The pilot's camera of a racing quadcopter hangs between two side mounts; this is the left one. Datum: the foot of the left front pillar's axis on the lower deck.

- The pillar is 5 mm in diameter and 25 mm tall, with a deck at each end. The mount goes on by hand before the upper deck, without screws, and must not rattle.
- The camera's side face lies 3.5 mm from the pillar's axis, towards the craft's middle.
- Its pivot is an M2 thread, 13.5 mm behind the axis and 16.8 mm up. A second M2 thread lies 6 mm straight below when the camera is level. Both are 3 mm deep; screws are M2 x 5.
- Tilt: level to 40 degrees up, set by hand, held in flight, with a stop at each end.
- A propeller tip passes 6.9 mm outboard of the pillar's axis.
- The camera weighs 7 g. 500 a year, and crashes will break some.

At 500 a year, with a sleeve, a slot and ribs in one small piece, printing beats a mould. PETG is tough and stiff enough to clamp against. The sleeve is cut flat in line with the camera's side, so the part prints on that face without supports.

The sleeve is 7.8 mm across, which leaves 3 mm to the propeller tip. Its bore is 5.3 mm, with two rings of three ribs that close to 4.8 mm to grip the pillar. A printed bore can come out 0.1 mm wide, so ribs only 0.04 mm tight could let the mount rattle. These are 0.2 mm tight: they crush a little as the mount is pushed on, and a bore 0.1 mm wide still grips by 0.1 mm. The plate beside it is 24.8 mm tall, so the decks trap it with 0.2 mm of play, in which the ribs hold it still. At the full 25 mm, a print 0.1 mm too tall would hold the upper deck off the pillar.

One 2.2 mm hole takes the pivot screw. The lower screw runs in an arc of 6 mm radius whose ends stop it at 0 and 40 degrees; both screws clamp the plate against the camera, and friction holds the tilt. The plate is 3 mm thick, with a recess 0.6 mm deep under the heads. That leaves 2.6 mm of an M2 x 5 screw in the camera's 3 mm thread.

The model, in CadQuery:

```python
"""Left cheek, in the craft's coordinates: x forward, y to the left, z up. The foot of the pillar's axis lies at (80, 13, 12.5)."""

from math import cos, degrees, radians, sin
import cadquery as cq

M2 = 2
M2_CLEAR = 2.2
SKID_H = 5
ARM_T = 5
DECK_T = 2.5
STANDOFF_H = 25
ARM_TOP = SKID_H + ARM_T
DECK_TOP = ARM_TOP + DECK_T
ROOF = DECK_TOP + STANDOFF_H
END_POST = (80, 13)
STANDOFF_D = 5
CAMERA_PIVOT, CAMERA_TILT, TILT_MOST = (66.5, 0, 29.3), 10, 40
CAMERA_W = 19
CAMERA_SCREW_GAP = 6
SLEEVE_D, SLEEVE_BORE = 7.8, 5.3
RIB_R, RIB_L, RIB_CREST, RIB_Z = 1, 2, 0.1, (3, 12)  # two rings of three ribs in the sleeve grip the pillar; each crest is 0.1 tight, so they close to 4.8
CHEEK_T, CHEEK_R, CHEEK_SLEEVE_H, CHEEK_SLOPE, CHEEK_RECESS, CHEEK_RECESS_T = 3, 8, 16, 25, 12, 0.6
CHEEK_PLAY = 0.2  # under the upper deck, so that a tall print doesn't hold it off the pillar


def polar(r, angle):
    return r * cos(radians(angle)), r * sin(radians(angle))


def outline(corners):
    """A sketch through corners (x, y, radius)."""
    points = [c[:2] for c in corners]
    sketch = cq.Sketch().polygon(points + points[:1])
    for x, y, r in corners:
        if r:
            sketch = sketch.reset().vertices(cq.selectors.NearestToPointSelector((x, y, 0))).fillet(r)
    return sketch.reset()


def turned(profile):
    """A half section (radius, height), revolved about z."""
    return cq.Workplane("XZ").polyline(profile).close().revolve(360, (0, 0, 0), (0, 1, 0))


def sleeve_bore():
    """The room for a standoff, less the ribs that grip it; they taper at both ends."""
    rib = turned([(0, -RIB_L), (RIB_R * 0.7, -RIB_L), (RIB_R, -RIB_L / 2), (RIB_R, RIB_L / 2), (RIB_R * 0.7, RIB_L), (0, RIB_L)])
    bore = cq.Workplane("XY").circle(SLEEVE_BORE / 2).extrude(STANDOFF_H)
    for z in RIB_Z:
        for angle in (90, 210, 330):
            x, y = polar(STANDOFF_D / 2 + RIB_R - RIB_CREST, angle)
            bore = bore.cut(rib.translate((x, y, z)))
    return bore


px, _, pz = CAMERA_PIVOT
post_x, post_y = END_POST
drop = polar(CAMERA_SCREW_GAP / 2, CAMERA_TILT - 90)
cx, cz = px + drop[0], pz + drop[1]
inside = cq.Plane.named("XZ", (0, CAMERA_W / 2, 0))

# the sleeve, with a sloping top and flat on the camera's side
sleeve = cq.Workplane("XY", origin=(post_x, post_y, DECK_TOP)).circle(SLEEVE_D / 2).extrude(STANDOFF_H)
slope = cq.Plane(
    origin=(post_x, post_y, DECK_TOP + CHEEK_SLEEVE_H),
    xDir=(0, 1, 0),
    normal=(sin(radians(CHEEK_SLOPE)), 0, cos(radians(CHEEK_SLOPE))),
)
sleeve = sleeve.cut(cq.Workplane(slope).rect(STANDOFF_H, STANDOFF_H).extrude(STANDOFF_H))
sleeve = sleeve.cut(
    cq.Workplane(inside).moveTo(post_x, DECK_TOP + STANDOFF_H / 2).rect(2 * SLEEVE_D, 2 * STANDOFF_H).extrude(SLEEVE_D)
)

plate = (
    cq.Workplane(inside)
    .placeSketch(
        outline([(post_x - 1, DECK_TOP, 0), (post_x - 1, ROOF - CHEEK_PLAY, 0), (cx + 3, ROOF - CHEEK_PLAY, 6), (cx - CHEEK_R, cz + 6, CHEEK_R), (cx - CHEEK_R, cz - CHEEK_R + 1, CHEEK_R - 1),
                 (post_x - 4, cz - CHEEK_R - 1, 4), (post_x - 3, DECK_TOP, 0)])
    )
    .extrude(-CHEEK_T)
)
cheek = sleeve.union(plate).cut(sleeve_bore().translate((post_x, post_y, DECK_TOP)))

recess = cq.Workplane(inside).workplane(offset=-CHEEK_T).moveTo(cx, cz).circle(CHEEK_RECESS / 2).extrude(CHEEK_RECESS_T)
cheek = cheek.cut(recess)

# the pivot's hole and the curved slot for the tilt screw
spare = degrees((M2_CLEAR - M2) / 2 / CAMERA_SCREW_GAP)
start, end = spare - 90, TILT_MOST - spare - 90
middle = (start + end) / 2
inner, outer = CAMERA_SCREW_GAP - M2_CLEAR / 2, CAMERA_SCREW_GAP + M2_CLEAR / 2


def around_pivot(r, angle):
    x, y = polar(r, angle)
    return px + x, pz + y


slot = (
    cq.Workplane(inside)
    .moveTo(*around_pivot(outer, start))
    .threePointArc(around_pivot(outer, middle), around_pivot(outer, end))
    .tangentArcPoint(around_pivot(inner, end), relative=False)
    .threePointArc(around_pivot(inner, middle), around_pivot(inner, start))
    .tangentArcPoint(around_pivot(outer, start), relative=False)
    .close()
    .extrude(-CHEEK_T)
)
pivot = cq.Workplane(inside).moveTo(px, pz).circle(M2_CLEAR / 2).extrude(-CHEEK_T)
cheek = cheek.cut(slot).cut(pivot)

result = cheek
```
